This arm links the foot of a scissor jack to its side joint, 137 mm away. It carries 5,550 N of compression along the line of its holes and swings from 7.5 to 88.7 degrees above the level. We need 400,000 a year, two per jack.

At the foot it turns on a 9 mm pin between walls 47.4 mm apart, with the floor 27.7 mm below the pin. It meshes there with an identical arm, turned end for end, on a pin 35 mm away. A 2.28 mm plate with three teeth (tips at 20.5 mm radius) is spot-welded outside each side. Counted upward from the line to the side joint, the teeth point to 77, 129 and 180 degrees on one side and 103, 154 and 206 on the other. The weld needs a flat 15.4 mm across, 13 mm from the pin and 31.5 degrees below that line.

At the side joint a 22 mm pin is staked 21.3 mm either side of the middle. The upper arm, 34.2 mm wide, turns on it inside this one and folds into it. A level screw leaves the joint outward, with parts up to 27 mm across.

Because the upper arm folds into this one, it is a channel open upward, 42 mm wide. It comes off a progressive die in 2.28 mm S355 and is painted black.

Each wall ends in three teeth at the foot, shaped like the plates. The two walls' teeth stand half a pitch apart, so identical arms mesh. The 9.2 mm pivot hole is drilled through walls and plates together, so both bear on the pin.

At the other end are round ears of 41 mm with 22.3 mm holes. Collars drawn 1.2 mm inward leave 0.4 mm on each side of the upper arm. The ears' 20.5 mm radius exceeds the pivots' 17.5 mm from the middle, so left and right ears meet at 88.7 degrees, short of dead centre.

The web stops 24 mm short of the ear's centre and so clears the screw's 27 mm parts when the arm stands up. A rib sunk 1 mm into each wall and a lip along each free edge stiffen the long walls.

CAD program (FreeCAD, mm):

```python
"""Lower arm. The origin is midway between the walls, on the web's outer face, 23.5 below the foot's pivot.

x runs along the web toward the side joint, 2.3 degrees off the line through the holes; z points to the open side.
"""

from math import asin, atan2, cos, degrees, radians, sin
import FreeCAD as App
import Part
from FreeCAD import Vector

ARM_L = 137                         # between an arm's holes
EAR_R = 20.5
T = 2.28                            # sheet of arms and base, 13 gauge
BEND_R = 2.5
PLAY = 0.3
COLLAR_H = 1.2                      # drawn collars in the ears space the lower arm from the upper
HALF = 21
PIVOT_H = 23.5
EAR_H = 18
WEB_X = (2, 113)
DEPTH = (31, 34.5)
RIB_DROP = 1
FIRST_TOOTH = (3, 4)
TOOTH_STEP = 360 / 14               # tooth to gap; the two walls differ by one step, so that like arms mesh
TOOTH_APEX, GAP_APEX = 42, 11       # where the flanks would meet; they clear by 0.3, and stay free when the load takes up the pivots' play
TOOTH_R, GAP_R = 3.7, 3             # a welded plate doubles the teeth to the width of a drawn rim
RIB_X, RIB_L, RIB_W, RIB_H = 66, 95, 7, 1
LIP_X, LIP_L, LIP_ANGLE, LIP_LEG = 12, 120, 20, 2.3  # the lip ends at the tooth plate
RELIEF_W = 2.5                      # a notch frees the lip from the ear
NECK_R = 8
RIVET_HOLE = 9.2
PIN_D = 22

FOOT = BEND_R + T
TILT = degrees(asin((PIVOT_H - EAR_H) / ARM_L))  # the web's angle to the line through the holes
EAR = Vector(ARM_L * cos(radians(TILT)), 0, EAR_H)
LIP_SLOPE = atan2(DEPTH[1] - DEPTH[0], ARM_L)
Y_AXIS = Vector(0, 1, 0)


def edge_at(x):
    """A point on the wall's free edge."""
    return Vector(x, 0, DEPTH[0] + (DEPTH[1] - DEPTH[0]) * x / ARM_L)


LIP_ROOT = App.Placement(edge_at(LIP_X), App.Rotation(Y_AXIS, -degrees(LIP_SLOPE)))


def teeth(angle):
    """Corners of three teeth round a pivot, from gap to gap; the first tooth points along angle."""
    corners = []
    for k in range(-1, 6):
        apex = GAP_APEX if k % 2 else TOOTH_APEX
        a = radians(angle + k * TOOTH_STEP)
        corners.append(Vector(apex * cos(a), 0, PIVOT_H + apex * sin(a)))
    return corners


def toothed_plate(first_tooth):
    """One wall above its bend, with the teeth round the pivot."""
    corners = [Vector(WEB_X[0], 0, FOOT), Vector(EAR.x, 0, FOOT), edge_at(EAR.x), edge_at(LIP_X)]
    corners += teeth(first_tooth * TOOTH_STEP - TILT)
    plate = Part.Face(Part.makePolygon(corners + corners[:1])).extrude(Vector(0, T, 0))
    pivot = Vector(0, T / 2, PIVOT_H)
    for apex, radius in ((GAP_APEX, GAP_R), (TOOTH_APEX, TOOTH_R)):
        tips = [e for e in plate.Edges if abs((e.CenterOfMass - pivot).Length - apex) < 0.01]
        plate = plate.makeFillet(radius, tips)
    return plate


def wall(side, first_tooth):
    """One wall with its teeth and ear."""
    ear = Part.makeCylinder(EAR_R, T, EAR, Y_AXIS)
    body = toothed_plate(first_tooth).fuse(ear).removeSplitter()
    at_foot = [e for e in body.Edges if abs(e.CenterOfMass.z - FOOT) < 0.01]
    neck = max(at_foot, key=lambda e: e.CenterOfMass.x)
    body = body.makeFillet(NECK_R, [neck])
    # room for the lip, and its relief at the ear
    room = Part.makeBox(LIP_L + RELIEF_W, T, 10)
    relief = Part.makeCylinder(RELIEF_W / 2, T, Vector(LIP_L + RELIEF_W / 2, 0, 0), Y_AXIS)
    for tool in (room, relief):
        tool.Placement = LIP_ROOT
        body = body.cut(tool)
    return body.translated(Vector(0, HALF - T if side > 0 else -HALF, 0))


def ribs(depth):
    """The ribs' tapered slots on both walls, starting at a depth below the outer faces.

    Each also runs straight outward by RIB_H, into the wall or clear of it.
    """
    r = RIB_W / 2 + RIB_H
    x1, x2 = RIB_X - (RIB_L - RIB_W) / 2, RIB_X + (RIB_L - RIB_W) / 2
    bottom, top = -RIB_DROP - r, -RIB_DROP + r
    a, b = Vector(x1, -RIB_H, bottom), Vector(x2, -RIB_H, bottom)
    c, d = Vector(x2, -RIB_H, top), Vector(x1, -RIB_H, top)
    outline = Part.Wire([
        Part.makeLine(a, b),
        Part.Arc(b, Vector(x2 + r, -RIB_H, -RIB_DROP), c).toShape(),
        Part.makeLine(c, d),
        Part.Arc(d, Vector(x1 - r, -RIB_H, -RIB_DROP), a).toShape(),
    ])
    rib = Part.Face(outline).extrude(Vector(0, 2 * RIB_H, 0))
    rim = [e for e in rib.Edges if abs(e.CenterOfMass.y + RIB_H) < 0.01]
    rib = rib.makeChamfer(RIB_H, rim)
    pair = (rib, rib.mirror(Vector(0, 0, 0), Y_AXIS))
    for side, shape in zip((1, -1), pair):
        shape.Placement = App.Placement(Vector(0, side * (HALF - depth), PIVOT_H), App.Rotation(Y_AXIS, TILT))
    return pair


def web_bar(half, radius):
    """A square bar along the web, with rounded edges."""
    length = WEB_X[1] - WEB_X[0]
    bar = Part.makeBox(length, 2 * half, 2 * half, Vector(WEB_X[0], -half, HALF - half))
    middle = (WEB_X[0] + WEB_X[1]) / 2
    return bar.makeFillet(radius, [e for e in bar.Edges if abs(e.CenterOfMass.x - middle) < 0.01])


def channel():
    """Web, bends and ribbed walls."""
    below_walls = Part.makeBox(WEB_X[1] - WEB_X[0], 2 * HALF, 2 * FOOT, Vector(WEB_X[0], -HALF, -FOOT))
    body = web_bar(HALF, FOOT).cut(web_bar(HALF - T, BEND_R)).common(below_walls)
    for side, first_tooth in zip((-1, 1), FIRST_TOOTH):
        body = body.fuse(wall(side, first_tooth))
    body = body.removeSplitter()
    for rib in ribs(T):
        body = body.fuse(rib)
    for rib in ribs(0):
        body = body.cut(rib)
    return body.removeSplitter()


def on_bend(radius, angle):
    """A point on the lip's bend, at an angle from its root."""
    return Vector(0, HALF + BEND_R - radius * cos(radians(angle)), radius * sin(radians(angle)))


part = channel()
for side in (-1, 1):
    collar = Part.makeCylinder(
        (PIN_D + PLAY + T) / 2, COLLAR_H, EAR + Vector(0, side * (HALF - T), 0), Vector(0, -side, 0)
    )
    part = part.fuse(collar)

leg = Vector(0, LIP_LEG * sin(radians(LIP_ANGLE)), LIP_LEG * cos(radians(LIP_ANGLE)))
inner, outer = on_bend(FOOT, LIP_ANGLE), on_bend(BEND_R, LIP_ANGLE)
lip_outline = Part.Wire([
    Part.Arc(on_bend(FOOT, 0), on_bend(FOOT, LIP_ANGLE / 2), inner).toShape(),
    Part.makeLine(inner, inner + leg),
    Part.makeLine(inner + leg, outer + leg),
    Part.makeLine(outer + leg, outer),
    Part.Arc(outer, on_bend(BEND_R, LIP_ANGLE / 2), on_bend(BEND_R, 0)).toShape(),
    Part.makeLine(on_bend(BEND_R, 0), on_bend(FOOT, 0)),
])
lip = Part.Face(lip_outline).extrude(Vector(LIP_L, 0, 0))
for shape in (lip, lip.mirror(Vector(0, 0, 0), Y_AXIS)):
    shape.Placement = LIP_ROOT
    part = part.fuse(shape)

for center, diameter in ((Vector(0, 0, PIVOT_H), RIVET_HOLE), (EAR, PIN_D + PLAY)):
    hole = Part.makeCylinder(diameter / 2, 4 * HALF, center - Vector(0, 2 * HALF, 0), Y_AXIS)
    part = part.cut(hole)
part = part.removeSplitter()

pin_edges = [
    e for e in part.Edges
    if isinstance(e.Curve, Part.Circle)
    and abs(e.Curve.Radius - (PIN_D + PLAY) / 2) < 0.01
    and abs(abs(e.CenterOfMass.y) - HALF) < 0.01
]
part = part.makeFillet(T / 2, pin_edges)

result = part
Part.show(result)
```
